Oil caught by a vacuum pump's mist filter collects in a well, and suction draws it back into the pump through a small jet in the well's floor. A float shuts the jet when the oil is gone. Design the jet.

Heights are from the well's floor:

- Floor: an M5 thread, opening into the return duct 7 mm below.
- Float: a flat 8 mm rubber pad under it comes down on the jet. The pad sits in a recess 11 mm wide and 3.6 mm deep, and the float's rim must stay just clear of the floor when the jet is shut.
- Well: 31.5 mm wide and 102 mm deep; the jet is fitted from above.

The float lifts with only 0.06 N. The pressure above the jet can be 0.16 MPa higher than below. The flow should be a fine trickle, since gas follows the oil. Mineral oil, 75 °C. Make 3,000 a year.

The float's 0.06 N has to break the suction on the jet, so the seat is tiny. The nose is a cone that ends in a flat 0.6 mm across: 0.16 MPa × π × 0.3² = 0.045 N. A 1 mm seat would hold the float down with 0.13 N, and the oil would stay in the well.

The hole in the nose is 0.4 mm, for a trickle. It is only 1.5 mm long, and a 2 mm bore opens it up from below. Drilled at 0.4 mm all the way, it would be 11 mm deep, 27 times its diameter.

The nose stands 4 mm above the floor, which keeps the float's rim 0.4 mm clear when its pad is down. The head is an 8 mm hexagon, 9.2 mm over its corners. It fits inside the float's 11 mm recess and takes a socket from the top of the well. The M5 shank is 7 mm long and just reaches the duct.

It is turned from brass C360 hexagon bar, which cuts cleanly at this size.

The part in CadQuery (millimetres):

```python
"""Oil jet."""

import math

import cadquery as cq

JET_AF, JET_L, JET_HEAD, JET_NOSE, JET_BORE, JET_SEAT, JET_RELIEF = 8, 7, 3, 1, 0.4, 0.6, 1.2


def turned(*profile):
    """A solid of revolution about z through the points (r, z)."""
    return cq.Workplane("XZ").polyline(profile).close().revolve(360, (0, 0), (0, 1))


jet = (
    cq.Workplane("XY")
    .polygon(6, JET_AF / math.cos(math.pi / 6))
    .extrude(JET_HEAD)
    .union(turned((0, -JET_L), (1.9, -JET_L), (2.5, 0.6 - JET_L), (2.5, -JET_RELIEF), (1.9, -JET_RELIEF), (1.9, JET_HEAD), (JET_SEAT / 2, JET_HEAD + JET_NOSE), (0, JET_HEAD + JET_NOSE)))
    .faces("<Z").workplane().hole(2, JET_L + JET_HEAD - 0.5)
    .faces(">Z").workplane().hole(JET_BORE, JET_HEAD + JET_NOSE)
)

result = jet
```
